Each toy building kit holds ten small collars, and most of them keep axles from sliding out of their bearings. Children push them on and pull them off again.

- Axle: cross-shaped, 4.2 mm across the tips, arms 1.5 mm wide, tips chamfered. The collar turns with it.
- It runs against the face round a 4.45 mm bearing hole, whose rim is 6.85 mm across.
- At the shortest place, the axle stands out 5.2 mm from that face.
- A motor housing passes 5 mm from the axle's centre.
- It must stay put under a 3 N push along the axle, and go on with no more than about 35 N.
- 500,000 a year, in two colours.

Grip is the difficulty: a cross hole made tight all round would be loose or immovable with a few hundredths of scatter. I give the hole 0.1 of play and let two small pads do the gripping. They stand 4.1 apart on opposite tips of the 4.2 axle, 0.9 wide and only 0.6 long, and crush a little. I expect about 20 N to slide it, and between 6 and 32 over the tolerances. That is to be tested.

At 7.5 across, the collar covers the bearing's 6.85 rim and stays clear of the housing. It is 5 long, which uses the shortest axle end and gives fingers something to hold. Both ends are alike, with edges rounded by 0.4, so it can't go on the wrong way round.

It is ABS, injection moulded and parted at half its length, with the cross hole along the pull.

CAD program (FreeCAD, mm):

```python
"""Bush."""

import math

import FreeCAD as App
import Part
from FreeCAD import Vector

AXLE = 4.2
AXLE_ARM = 1.5
CROSS_PLAY, GRIP, GRIP_W, GRIP_L = 0.1, 4.1, 0.9, 0.6
BUSH_D = 7.5
BUSH_L = 5


def cross(play):
    """The section of the kit's axle, with play."""
    r = (AXLE + play) / 2
    h = (AXLE_ARM + play) / 2
    tip = math.sqrt(r**2 - h**2)
    edges = []
    for c, s in ((1, 0), (0, 1), (-1, 0), (0, -1)):
        a, b, d, e, f = [
            Vector(c * x - s * y, s * x + c * y, 0)
            for x, y in ((tip, -h), (r, 0), (tip, h), (h, h), (h, tip))
        ]
        edges += [
            Part.Arc(a, b, d).toShape(),
            Part.LineSegment(d, e).toShape(),
            Part.LineSegment(e, f).toShape(),
        ]
    return Part.Face(Part.Wire(edges))


def grip_pads(length):
    """Two pads, along x, that bear on opposite tips of an axle."""
    bar = Part.makeBox(AXLE + 1, GRIP_W, length,
                       Vector(-(AXLE + 1) / 2, -GRIP_W / 2, -length / 2))
    bore = Part.makeCylinder(GRIP / 2, length + 2, Vector(0, 0, -length / 2 - 1))
    # keep the seam of the bore clear of the pads
    bore.rotate(Vector(0, 0, 0), Vector(0, 0, 1), 45)
    return bar.cut(bore)


def cross_hole(z0, z1, pads_z=0.0, pads_l=GRIP_L):
    section = cross(CROSS_PLAY)
    section.translate(Vector(0, 0, z0))
    pads = grip_pads(pads_l)
    pads.translate(Vector(0, 0, pads_z))
    return section.extrude(Vector(0, 0, z1 - z0)).cut(pads)


length = BUSH_L

bush = Part.makeCylinder(BUSH_D / 2, length, Vector(0, 0, -length / 2))
bush = bush.makeFillet(0.4, [e for e in bush.Edges if isinstance(e.Curve, Part.Circle)])

result = bush.cut(cross_hole(-length, length)).removeSplitter()
Part.show(result)
```
